- Handle that the fingers hold while cranking a household yarn winder; it must spin freely on the crank's end.
- Crank: 6 mm stainless rod. Datum is the outer face of its arm. The bend runs out 4 mm from there, and the straight leg ends at 21.5 mm.
- Retainer: a push-on ring, 11 mm across and about 1 mm thick, pressed onto the leg from its free end.
- Load: 9 N in use, 30 N when something jams, from any side.
- The rod's cut end and the ring must not touch the hand.
- Dry rooms, wool lint, bare hands.
- Quantity: 100,000 a year.

A finger grip needs more length than the 21.5 mm leg offers, so the knob is 28 mm long and encloses both the bend and the rod's end. It is 19 mm across, with six shallow flutes for grip.

Inside, a sleeve starts where the bend runs out and gives 13.5 mm of bearing. Its bore is 6.2 mm at the web and widens slightly toward the arm. Even 30 N averages under 0.4 MPa over that length, so plain PP on stainless steel is enough.

The push-on ring sits behind the web in a 12.6 mm pocket. The rod's end stops 7 mm short of the knob's outer end, out of reach of the palm.

The knob is moulded with cores from both ends, which meet at the web. That keeps the walls thin, down to about 1.4 mm under the flutes, and avoids sink marks on the grip.

The part in FreeCAD (millimetres):

```python
"""Knob. Its end beside the arm is at z = 0, 0.5 mm out from the arm's outer face; z points to the rod's free end.

ARM_X (the arm's centre line) and KNOB_X (the knob's z = 0) count along the crank's axis from one common point.
"""

import FreeCAD as App
import Part
from FreeCAD import Vector
from math import acos, cos, radians, sin, tan

WALL = 2
DRAFT = 0.6
PLAY = 0.2
CRANK_D = 6
ARM_X = 81.5
CRANK_BEND = 7
KNOB_X, KNOB_L, KNOB_R, KNOB_EDGE_R, KNOB_BORE, FLUTES, FLUTE_R, FLUTE_H = 85, 28, 9.6, 0.7, 12.6, 6, 3.5, 1.4
KNOB_WEB = 17


def post(d, z0, z1, taper):
    """A round post from z0 to z1, d across at z0; it narrows by taper degrees."""
    h = abs(z1 - z0)
    return Part.makeCone(d / 2, d / 2 - h * tan(radians(taper)), h, Vector(0, 0, z0), Vector(0, 0, z1 - z0))


def lobes(scale=1, z=0):
    """The fluted outline of the knob."""
    r = 1.5  # rounds the corners between rim and flutes
    flute_x = KNOB_R + FLUTE_R - FLUTE_H
    corner_r = KNOB_R - r
    a = acos((flute_x**2 + corner_r**2 - (FLUTE_R + r) ** 2) / (2 * flute_x * corner_r))
    flute = Vector(flute_x, 0, 0)
    corner = Vector(corner_r * cos(a), corner_r * sin(a), 0)

    # one corner, from the flute to the rim
    start = flute + (corner - flute) * (FLUTE_R / (FLUTE_R + r))
    end = corner * (KNOB_R / corner_r)
    middle = corner + (start + end - corner * 2).normalize() * r

    half = radians(180 / FLUTES)
    pitch = [
        Vector(end.x, -end.y, 0),
        Vector(middle.x, -middle.y, 0),
        Vector(start.x, -start.y, 0),
        Vector(flute_x - FLUTE_R, 0, 0),
        start,
        middle,
        end,
        Vector(KNOB_R * cos(half), KNOB_R * sin(half), 0),
    ]
    points = []
    for i in range(FLUTES):
        turn = App.Rotation(Vector(0, 0, 1), i * 360 / FLUTES)
        points += [turn.multVec(p) * scale + Vector(0, 0, z) for p in pitch]

    # each arc runs through three points and ends where the next one starts
    n = len(points)
    return Part.Wire([Part.Arc(points[i], points[i + 1], points[(i + 2) % n]).toShape() for i in range(0, n, 2)])


knob = Part.makeLoft([lobes(), lobes(0.96, KNOB_L)], True, True)
top = max(knob.Faces, key=lambda f: f.CenterOfMass.z)
knob = knob.makeFillet(KNOB_EDGE_R, top.Edges)
knob = knob.cut(post(KNOB_BORE, KNOB_WEB, KNOB_L, -DRAFT))  # room for the push nut
knob = knob.cut(post(KNOB_BORE + 1, 0, KNOB_WEB - WALL, DRAFT))
knob = knob.fuse(post(CRANK_D + 3.4, KNOB_WEB - WALL, ARM_X + CRANK_BEND - KNOB_X, DRAFT))
knob = knob.cut(post(CRANK_D + PLAY, KNOB_WEB, 0, -DRAFT))

result = knob
Part.show(result)
```
